Clamp block for a vibratory feeder. Three packs of steel leaves join a heavy base to a top plate, and each pack is held by one block below and one above, turned over.

Datum: midway between two M5 threads in the base, 13 mm apart.
- The leaves are 19 mm wide and stand 20° off the vertical, their upper ends leaning toward the threads.
- They are clamped over 15 mm of their length by two M4 screws, 10 mm apart. The clamp's middle lies 27.8 mm in front of the datum and 8.6 mm up.
- A round cover encloses the drive at 99 mm radius; each pack's middle is at 70 mm.

Each pack takes a third of the magnet's 200 N pull, at 50 Hz for years, so nothing may creep or work loose. Six per machine, 180 a year.

A leaf spring is only as good as its clamp, so the block is solid: mild steel, 25 mm wide and 16 mm high. Steel keeps its M4 threads tight under 50 Hz better than aluminium would, and zinc plating stops rust.

The 20° lean comes from the saw. Cutting flat bar at that angle, 0.5 mm over length, leaves only a light milling cut for the clamping face. It needs that cut: the ridges of a sawn face would bed down under the leaves, and the short M4 screws would slacken. The face is 16 / cos 20° = 17 mm long, so it backs the whole 15 mm clamp.

Two M4 threads, 9 mm deep, enter square to that face. Two 5.5 mm holes for M5 run straight down, well behind the leaves, where a key reaches them from above. The body is 39 mm deep at the foot, so it resists tipping.

Turned upside down, the same block fits the top plate, so the same sawing, milling and drilling set-ups make all 180.

The model, in build123d:

```python
"""Spring block, the way up that it stands on the base.

The origin is the middle of the leaf pack, 20 mm in front of the brief's datum and 34.5 mm above it; front is -y.
"""

import math
from build123d import *

RIGHT, LEFT, BACK, FRONT, UP, DOWN = (Vector(v) for v in ((1, 0, 0), (-1, 0, 0), (0, 1, 0), (0, -1, 0), (0, 0, 1), (0, 0, -1)))
CUT = Mode.SUBTRACT
PITCH = {3: 0.5, 4: 0.7, 5: 0.8, 6: 1, 8: 1.25, 14: 1}  # ISO metric, coarse; M14 is a fine thread
CLEAR = {3: 3.4, 4: 4.5, 5: 5.5, 6: 6.6, 8: 9}  # ISO 273 medium


def cos(degrees):
    return math.cos(math.radians(degrees))


def tan(degrees):
    return math.tan(math.radians(degrees))


def grid(us, vs):
    return [(u, v) for u in us for v in vs]


def pair(half, middle=0):
    return middle - half, middle + half


def on_z(z, spots):
    return [(x, y, z) for x, y in spots]


def seat(at, way=UP, across=None):
    """A place whose z axis points along way."""
    return Location(Plane(origin=at, x_dir=across, z_dir=way))


DRIVE_BASE_H = 30
TOP_PLATE_Z = (99, 109)
LEAF_LEAN = 20
LEAF_T = 0.5
LEAF_HOLES = 27
SPACER_T = 2
SPRING_BLOCK_W = 25
SPRING_BLOCK_H = 16
SPRING_BLOCK_BACK = 28
SPRING_BLOCK_SCREWS, LEAF_SCREWS = grid(pair(6.5), [20]), pair(5)
LEAF_RISE, PACK_HALF = (TOP_PLATE_Z[0] - DRIVE_BASE_H) / 2, LEAF_T + SPACER_T / 2


def point(place, at=(0, 0, 0)):
    return (place * Pos(*at)).position


def heading(place, way):
    return point(place, way) - place.position


def boss(d, way, length, spots=((0, 0, 0),), mode=Mode.ADD):
    """Cylinders that stand on the spots and point along way."""
    with Locations(*[seat(at, way) for at in spots]):
        Cylinder(d / 2, length, align=(Align.CENTER, Align.CENTER, Align.MIN), mode=mode)


def holes(d, face, depth, spots):
    """Holes into the side that looks toward face."""
    boss(d, -face, depth, spots, CUT)


def clearance(m, face, depth, spots):
    holes(CLEAR[m], face, depth, spots)


def tapped(m, face, depth, spots):
    """Blind threads, with three pitches of core hole under them."""
    holes(m, face, depth, spots)
    holes(m - PITCH[m], face, depth + 3 * PITCH[m], spots)


def outline(*corners):
    """A sketch through corners (u, v) or (u, v, radius)."""
    with BuildSketch() as sketch:
        with BuildLine():
            Polyline(*[c[:2] for c in corners], close=True)
        make_face()
        for u, v, radius in (c for c in corners if len(c) == 3 and c[2]):
            fillet(sketch.vertices().sort_by_distance((u, v, 0))[0], radius)
    return sketch.sketch


def slab(axis, span, sketch, mode=Mode.ADD):
    """A sketch extruded between two values of an axis; it is drawn in (y, z), (x, z) or (x, y)."""
    plane = {"x": Plane.YZ.offset(min(span)), "y": Plane.XZ.offset(-max(span)), "z": Plane.XY.offset(min(span))}[axis]
    extrude(plane * sketch, amount=abs(span[1] - span[0]), dir=plane.z_dir, mode=mode)


low, high = -LEAF_RISE, SPRING_BLOCK_H - LEAF_RISE
lean = Rot(-LEAF_LEAN, 0, 0)
with BuildPart() as part:
    slab("x", pair(SPRING_BLOCK_W / 2), outline((SPRING_BLOCK_BACK, low), (SPRING_BLOCK_BACK, high), *[(PACK_HALF / cos(LEAF_LEAN) + z * tan(LEAF_LEAN), z) for z in (high, low)]))
    clearance(5, UP, SPRING_BLOCK_H, on_z(high, SPRING_BLOCK_SCREWS))
    tapped(4, heading(lean, FRONT), 9, [point(lean, (x, PACK_HALF, -LEAF_HOLES)) for x in LEAF_SCREWS])

result = part.part
```
